- Raises and frees a spring-loaded wheel link on a rover, by pushing a roller on the link.
- Roller: 30 mm in diameter, 14 mm wide, slightly crowned (500 mm radius). Its axis must stand 53 mm from the cam's axis with the link up, and 25.9 mm with the link fully down.
- Load from the roller: 1.0 to 1.1 kN while lifting, highest near the top, and 1.3 kN at the bottom.
- Motor: 6 Nm rated, up to 325° of turn. It must carry no torque when parked at either end.
- Shaft: 14 mm, with a 3 mm cross hole 8 mm to the right of the roller's mid-plane.
- Cheeks stand 15 mm to the right of that plane and 41 mm to its left. A block on the link passes 39 mm from the cam's axis. The roller turns in a fork on that block, 15.3 mm wide inside, whose cheeks come within 13 mm of the cam's axis with the link fully down.
- Dusty site, light grease. Two a year.

Subtracting the roller's 15 mm radius gives a crest of 38 mm and a heel of 10.9 mm. Both are round arcs about the shaft, so the roller's force passes through the axis there and turns nothing.

Between them the 27.1 mm of rise is spread over 285°, or 5.45 mm a radian. At 1,030 N that is 5.6 Nm, close under the motor's 6. The spiral is a tenth flatter at the crest, where the lifting load is highest. An eccentric with the same rise over half a turn would peak at 13.6 mm a radian and stall the motor.

The small heel sees the highest contact pressure, estimated at 1.5 GPa, so the cam is hardened 420 steel. Unblended, the spiral would leave the crest at a sharp corner of 7°, and the roller would cross that edge under 1.1 kN, at a pressure well above the heel's. A 12 mm radius blends this corner. It takes off only 0.04 mm, and keeps the pressure there at about 1.3 GPa. The cam's track is 8 mm wide. A 20 mm hub on the right takes the cross pin at mid-length and ends 3 mm from the cheek. Track, hub and bore are milled in one set-up, and the bore is ground after hardening.

The part in OpenSCAD (millimetres):

```openscad
// Lift cam. A snail: a round crest, a spiral that asks an even torque, and a round heel.

$fn = 96;
eps = 0.01;

LEAD_IN = 0.5;
CAM_R = 38;
CAM_HEEL = 10.9;
CAM_W = 8;
CAM_HUB = 20;
CAM_HUB_L = 8;
CAM_FILLET = 0.5;
CAM_DWELL = 8;
CAM_RISE = 285;
CAM_EASE = 0.1;
CAM_BLEND_R = 12;  // rounds the corner between crest and spiral
CAM_BLEND = 1.7;  // degrees from that corner to where this radius touches the crest, and the spiral
CAM_SHAFT_D = 14;
CAM_PIN_D = 3;
CAM_PIN_Z = (CAM_W + CAM_HUB_L) / 2;
ROOT_R = 5;
TIP_R = 1.5;

function polar(radius, angle) = radius * [cos(angle), sin(angle)];

// skip leaves out that many points at each end
function arc(centre, radius, from, to, skip = 0, steps = 24) =
    [for (k = [skip : steps - skip]) centre + polar(radius, from + (to - from) * k / steps)];

bore = CAM_SHAFT_D;
hub_fillet = CAM_FILLET;

start = 180 - CAM_DWELL;
steps = 180;

function spiral(share) =
    polar(CAM_R - (CAM_R - CAM_HEEL) * share * (1 - CAM_EASE + CAM_EASE * share), start - CAM_RISE * share);

root = polar(CAM_HEEL, 180);
tip = polar(CAM_R, 180 + CAM_DWELL);
crest_end = polar(CAM_R, start + CAM_BLEND);

// The drop face from root to tip, and its signed distance from the axis
drop = tip - root;
drop_angle = atan2(drop[1], drop[0]);
drop_offset = CAM_HEEL * sin(180 + drop_angle) * -1;

// Directions from the axis to the centres of the root and tip fillets
root_angle = drop_angle + asin((drop_offset + ROOT_R) / (CAM_HEEL + ROOT_R));
tip_angle = drop_angle + asin((drop_offset - TIP_R) / (CAM_R - TIP_R));

// The blend between crest and spiral
first = CAM_BLEND / CAM_RISE;
chord = spiral(first) - crest_end;
blend_angle = atan2(chord[1], chord[0]) + 90;
blend_half = asin(norm(chord) / 2 / CAM_BLEND_R);
blend_centre = (crest_end + spiral(first)) / 2 - polar(CAM_BLEND_R * cos(blend_half), blend_angle);

module plan() {
    polygon(concat(
        [for (k = [1 : steps]) spiral(first + (1 - first) * k / steps)],
        arc([0, 0], CAM_HEEL, start - CAM_RISE, root_angle, skip = 1),
        arc(polar(CAM_HEEL + ROOT_R, root_angle), ROOT_R, root_angle + 180, drop_angle + 270),
        arc(polar(CAM_R - TIP_R, tip_angle), TIP_R, drop_angle + 90, tip_angle),
        arc([0, 0], CAM_R, tip_angle, start + CAM_BLEND - 360, skip = 1),
        arc(blend_centre, CAM_BLEND_R, blend_angle + blend_half, blend_angle - blend_half)
    ));
}

// The hub, with a fillet at its foot
module hub() {
    r = CAM_HUB / 2;
    rotate_extrude()
        polygon(concat(
            [[0, -eps], [r + hub_fillet, -eps]],
            arc([r + hub_fillet, hub_fillet], hub_fillet, 270, 180),
            [[r, CAM_HUB_L], [0, CAM_HUB_L]]
        ));
}

// A fitting bore with its lead-in, down from the origin.
module bored(diameter, depth) {
    translate([0, 0, -depth - eps])
        cylinder(d = diameter, h = depth + 2 * eps);
    translate([0, 0, -LEAD_IN])
        cylinder(r1 = diameter / 2, r2 = diameter / 2 + LEAD_IN + eps, h = LEAD_IN + eps);
}

module cross_hole(z, diameter, across) {
    translate([0, 0, z])
        rotate([90, 0, 0])
            cylinder(d = diameter, h = across + 2 * eps, center = true);
}

difference() {
    union() {
        linear_extrude(CAM_W, center = true)
            plan();
        translate([0, 0, CAM_W / 2])
            hub();
    }
    translate([0, 0, CAM_W / 2 + CAM_HUB_L])
        bored(bore, CAM_W + CAM_HUB_L);
    cross_hole(CAM_PIN_Z, CAM_PIN_D, CAM_HUB);
}
```
